Two tiny bearings for a swivelling wheel have to sit firmly in a moulded nylon frame, whose own bore is too soft and uneven to press them into. This piece goes between. Heights in mm from the lower bearing's underside.

- Frame: a bore 8.0 across, from 0.8 to 5.2, with a flat roof facing down round its mouth. The piece is bonded in from below.
- Bearings: two of 3 × 6 × 2.5, from 0 to 5, pressed in from below.
- A pivot's head, 4 across and 0.6 high, turns on top of the upper bearing.
- Load: 23 N upward through the bearings, with 80 N mm of tilting.
- 1,500 a year, indoors.

The load pushes up, so each part stops against a shoulder above it. The upper bearing's outer ring meets a lip at the top, 0.8 mm thick with a 5.2 mm opening that leaves the pivot's head free. The sleeve itself meets the frame's roof with a flange 11 mm across and 0.8 mm thick. Neither the press fit nor the adhesive has to bear that load.

The bore is 5.99 mm for a light press on the 6 mm bearings, with a 0.3 mm lead-in. Outside, 7.94 mm leaves 0.03 mm all round for adhesive. The wall between is just under 1 mm, and the whole sleeve is 5.8 mm long.

Brass bar turns cleanly to the bearing fit, and doesn't creep under the press fit as nylon would.

The part in build123d (millimetres):

```python
"""Castor sleeve."""

from build123d import *

LEAD_IN = 0.3
BEARING_W = 2.5
SEAT_D = 5.99
LIP_D = 5.2
CASTOR_SLEEVE_D = 8
CASTOR_FLANGE = (11, 0.8)
CASTOR_SLEEVE_L = 2 * BEARING_W + 0.8


def turn(profile, on=Plane.XY, mode=Mode.ADD):
    """Revolves a profile of (radius, height) about a plane's normal; a third value rounds that corner."""
    corners = [(on.from_local_coords((r, 0, z)), rounding) for r, z, *rounding in profile]
    face = Face(Wire.make_polygon([at for at, _ in corners]))
    for at, rounding in corners:
        face = face.fillet_2d(*rounding, face.vertices().sort_by_distance(at)[:1]) if rounding else face
    revolve(face, Axis(on.origin, on.z_dir), mode=mode)


CASTOR_SLEEVE_R = CASTOR_SLEEVE_D / 2 - 0.03  # room for glue

r, bore, (flange_d, flange_t), top = CASTOR_SLEEVE_R, SEAT_D / 2, CASTOR_FLANGE, CASTOR_SLEEVE_L
with BuildPart() as sleeve:
    turn([(bore + LEAD_IN, 0), (flange_d / 2, 0), (flange_d / 2, flange_t), (r, flange_t), (r, top - LEAD_IN), (r - LEAD_IN, top), (LIP_D / 2, top), (LIP_D / 2, 2 * BEARING_W), (bore, 2 * BEARING_W), (bore, LEAD_IN)])

result = sleeve.part
```
